One end of an air gripper's body needs a cap that seals its 38.1 mm bore at 7 bar (798 N), stops the piston 4 mm inside the body and brings in all the air. From the bottom middle of the joint face, in mm, the bore lies at z 38.1, #10-32 socket screws at y ±19.5, z 57.2 and y 0, z 7.5, and the body's air passages at y −14.5, z 18.4 (closing, which also feeds this end of the bore) and y 18.5, z 22 (opening); a switch groove at z 39.5 comes within 1.55 mm of the bore, and a jaw slot opens above z 64. Two 1/8 NPT elbows, 11.1 mm thick and reaching 22.6 mm, enter from below and must turn past each other; we need 400 a year, no more than 20 mm long.

With only 1.55 mm of land beside the bore, a face seal has no room. The cap therefore seals on a 38 mm spigot with an O-ring groove, and the spigot's 4 mm length also makes it the piston's stop.

It is milled from 6061-T6 and anodised, 14 mm thick, which takes the 1/8 NPT threads and sinks the screw heads. The air loads the lowest of the three screws most, with 798 × 19.1 / 49.7 = 307 N. At 63.5 mm high it stays below the jaw slot, whose end remains open.

The ports are 29 mm apart, because an elbow turning past the other needs 22.6 + 5.6 = 28.2 mm. Closing air rises to a cross drilling at z 24, which a 3.5 mm hole through the spigot joins to the bore. The cross drilling's outer end is tapped for a plug. Shallow 9 mm seats hold O-rings round both passages.

CAD program (build123d, mm):

```python
"""Ported cap."""

import math
from collections import namedtuple
from build123d import *

Thread = namedtuple("Thread", "d pitch core")
NPT_1_8 = Thread(9.94, 0.941, 8.7)  # 1/8-27 NPT, ASME B1.20.1, 10.24 at the face; its 1:16 taper is drawn at its size halfway down the hole
DRILL_POINT = 140
LEAD_IN = 0.4
BODY_W = 50.8
BORE_D = 38.1
BORE_Z = 38.1
PORT_Y, PORT_THREAD, PORT_DRILLED = 14.5, 8, 9.8  # 1/8 NPT, so far apart that one elbow turns past the other; front closes, rear opens
CROSS_Z = 24
CROSS_DEPTH, PLUG_THREAD, PLUG_DRILLED = 27.5, 8, 14
FEED_D = 5
FEED_DEPTH = 9.5
CHAMBER_FEED_D = 3.5
CLOSE_WAY, OPEN_WAY = (-PORT_Y, 18.4), (18.5, 22)  # y, z of the lengthwise passages
OPEN_PORT_DRILLED = OPEN_WAY[1] + FEED_D / 2 + 0.5
PASSAGE_SEAT_D = 9
PASSAGE_SEAT_DEPTH = 0.75
CAP_T, CAP_H = 14, 63.5
CAP_SCREWS = [(-19.5, 57.2), (19.5, 57.2), (0, 7.5)]  # y, z
CAP_HOLE_D, CAP_SINK_D, CAP_SINK_DEPTH = 5.3, 9.8, 5.6
SPIGOT_D, SPIGOT_L, SPIGOT_LEAD = BORE_D - 0.1, 4, 0.5
CAP_GROOVE_D = 35.8
CAP_GROOVE_W = 2
CAP_GROOVE_AT = 2
UP, DOWN = (Align.CENTER, Align.CENTER, Align.MIN), (Align.CENTER, Align.CENTER, Align.MAX)


def facing(point, normal):
    """A place on a face, z out of the metal."""
    return Plane(origin=point, z_dir=normal).location


def point_length(d, angle=DRILL_POINT):
    return d / 2 / math.tan(math.radians(angle / 2))


def flat_hole(d, depth):
    Cylinder(d / 2, depth, align=DOWN, mode=Mode.SUBTRACT)


def drilled_hole(d, depth):
    flat_hole(d, depth)
    with Locations((0, 0, -depth)):
        Cone(0, d / 2, point_length(d), align=DOWN, mode=Mode.SUBTRACT)


def mouth(d, size=LEAD_IN, angle=90):
    Cone(d / 2, d / 2 + size * math.tan(math.radians(angle / 2)), size, align=DOWN, mode=Mode.SUBTRACT)


def tapped_hole(thread, depth, drilled):
    drilled_hole(thread.core, drilled)
    flat_hole(thread.d, depth)


def cap_ways(ported):
    """Where a cap meets the body's passages."""
    return [CLOSE_WAY, OPEN_WAY] if ported else [CLOSE_WAY]


out = -1
ported = True

inward, middle = (-out, 0, 0), out * CAP_T / 2
with BuildPart() as cap:
    with Locations((middle, 0, 0)):
        Box(CAP_T, BODY_W, CAP_H, align=UP)
    with BuildSketch(Plane.XY.offset(BORE_Z)):  # spigot with its seal groove
        near, far = CAP_GROOVE_AT - CAP_GROOVE_W / 2, CAP_GROOVE_AT + CAP_GROOVE_W / 2
        r, root = SPIGOT_D / 2, CAP_GROOVE_D / 2
        profile = [(0, 0), (0, r), (near, r), (near, root), (far, root), (far, r), (SPIGOT_L - SPIGOT_LEAD, r), (SPIGOT_L, r - SPIGOT_LEAD), (SPIGOT_L, 0)]
        Polygon(*[(-out * along, radius) for along, radius in profile], align=None)
    revolve(axis=Axis((0, 0, BORE_Z), (1, 0, 0)))
    with Locations(*[facing((out * CAP_T, y, z), (out, 0, 0)) for y, z in CAP_SCREWS]):
        flat_hole(CAP_HOLE_D, CAP_T)
        flat_hole(CAP_SINK_D, CAP_SINK_DEPTH)
    with Locations(facing((middle, -BODY_W / 2, CROSS_Z), (0, -1, 0))):  # cross drilling and its plug
        tapped_hole(NPT_1_8, PLUG_THREAD, PLUG_DRILLED)
        drilled_hole(FEED_D, CROSS_DEPTH)
        mouth(NPT_1_8.d)
    with Locations(facing((-out * SPIGOT_L, 0, CROSS_Z), inward)):  # into the end chamber
        drilled_hole(CHAMBER_FEED_D, SPIGOT_L + CAP_T / 2)
    with Locations(*[facing((0, y, z), inward) for y, z in cap_ways(ported)]):
        drilled_hole(FEED_D, FEED_DEPTH)
        flat_hole(PASSAGE_SEAT_D, PASSAGE_SEAT_DEPTH)
    if ported:
        with Locations(facing((middle, -PORT_Y, 0), (0, 0, -1))):  # closing port, into its feed and the cross drilling
            tapped_hole(NPT_1_8, PORT_THREAD, PORT_DRILLED)
            drilled_hole(FEED_D, CROSS_Z)
            mouth(NPT_1_8.d)
        with Locations(facing((middle, PORT_Y, 0), (0, 0, -1))):  # opening port, into its feed
            tapped_hole(NPT_1_8, PORT_THREAD, OPEN_PORT_DRILLED)
            mouth(NPT_1_8.d)

result = cap.part
```
